Keep dust and rain out of a lithium-greased ball bearing, yet let old grease escape when a hand gun pumps in new: that is this part's job, at -10 to 80 °C. It is bonded to a fixed steel disc 0.38 mm thick with a 32.5 mm bore, whose inner face lies 4.9 mm from the ball plane, and it seals on a ground 29 mm shoulder turning at 1,800 rpm, with the cage turning up to 4.28 mm from that plane and a slinger from 6.7 mm outward. Production takes 200,000 a year.

Nitrile rubber suits the grease and the temperature range, and it is pressed directly onto the steel disc in the mould. It covers the disc's outer face up to 38 mm diameter and the edge of its bore, so the bond has area as well as an edge to grip.

The free lip is 28.5 mm in diameter, so the 29 mm shoulder stretches it by 0.25 mm a side. It leans outward from the disc. Pressure from outside shuts it, while grease from inside lifts it, at an estimated 0.7 bar that is still to be tested.

The rubber's inner heel stops 4.45 mm from the ball plane, clear of the cage. Its outer face stops at 6.1 mm, 0.6 mm short of the slinger. The lip ends in a small flat, and the mould parts behind the sealing edge, so flash stays off it.

The model, in FreeCAD:

```python
"""Seal. z = 0 is the steel disc's inner face, 4.9 mm from the ball plane, and +z points outward."""

import FreeCAD as App
import Part
from FreeCAD import Vector

INNER_D = 29
CARRIER_BORE, CARRIER_T = 32.5, 0.38
SEAL_D, SEAL_T, HEEL_D, HEEL_H = 38, 1.2, 30, 0.45
LIP_SQUEEZE, LIP_Z, LIP_T = 0.25, 0.4, 0.3  # a side; fitted, the lip stands 0.4 further out, and it lifts at 0.7 bar

lip, heel, root = INNER_D / 2 - LIP_SQUEEZE, HEEL_D / 2, CARRIER_BORE / 2

# the lip leans outward, so that dirt shuts it and grease lifts it
points = [
    Vector(lip, 0, LIP_Z),
    Vector(heel, 0, -HEEL_H),
    Vector(root - LIP_T, 0, -HEEL_H),
    Vector(root, 0, 0),
    Vector(root, 0, CARRIER_T),
    Vector(SEAL_D / 2, 0, CARRIER_T),
    Vector(SEAL_D / 2 - LIP_T, 0, SEAL_T),
    Vector(root + 2 * LIP_T, 0, SEAL_T),
    Vector(root - 2 * LIP_T, 0, CARRIER_T),
    Vector(lip + LIP_SQUEEZE, 0, LIP_Z + LIP_T),
]
profile = Part.Face(Part.makePolygon(points + points[:1]))
seal = profile.revolve(Vector(0, 0, 0), Vector(0, 0, 1), 360)

result = seal
Part.show(result)
```
